We need a small cushion that keeps a glass prism on its seat when a pocket monocular is dropped. The prism's ridge is a flat 2 mm wide and 13 mm long. The inside of a sheet-metal cap lies 2.3 mm above it, flat for a little over 2 mm across and 12 mm along the ridge. The cushion is fixed to the cap before assembly and then stays squeezed for the life of the product.

It should press with 5 to 20 N. The light in the prism keeps at least 1 mm away from the ridge's edges, so stay within that. Temperatures run from -10 to 50 °C. Two go into each monocular, 100,000 a year.

The pad has to push steadily for years across a 2.3 mm gap, so I choose solid EPDM of 40 Shore A. Foam would be softer but takes more of a set.

A free thickness of 3 mm is squeezed by 0.7 mm, or 23%. On the 2 x 10 mm of ridge that it covers, I estimate about 13 N, to be tested on the first sheet.

The 3 mm width covers the ridge with 0.5 mm to spare on each side for placing by hand, and stays inside the 1 mm that the light leaves free. The 10 mm length stops short of both ends of the ridge.

It is cut from sheet with a steel-rule die. That gives one thickness throughout, and the corners are rounded to 0.75 mm.

CAD program (FreeCAD, mm):

```python
"""Prism pad."""

import FreeCAD as App
import Part
from FreeCAD import Vector

PAD_L, PAD_W, PAD_T = 10, 3, 3  # 40 Shore A, squeezed to 2.3 between cap and prism (about 13 N)

pad = Part.makeBox(PAD_W, PAD_L, PAD_T, Vector(-PAD_W / 2, -PAD_L / 2, 0))
upright = [
    e for e in pad.Edges
    if abs(e.Vertexes[0].Z - e.Vertexes[1].Z) > PAD_T / 2
]
result = pad.makeFillet(PAD_W / 4, upright)

Part.show(result)
```
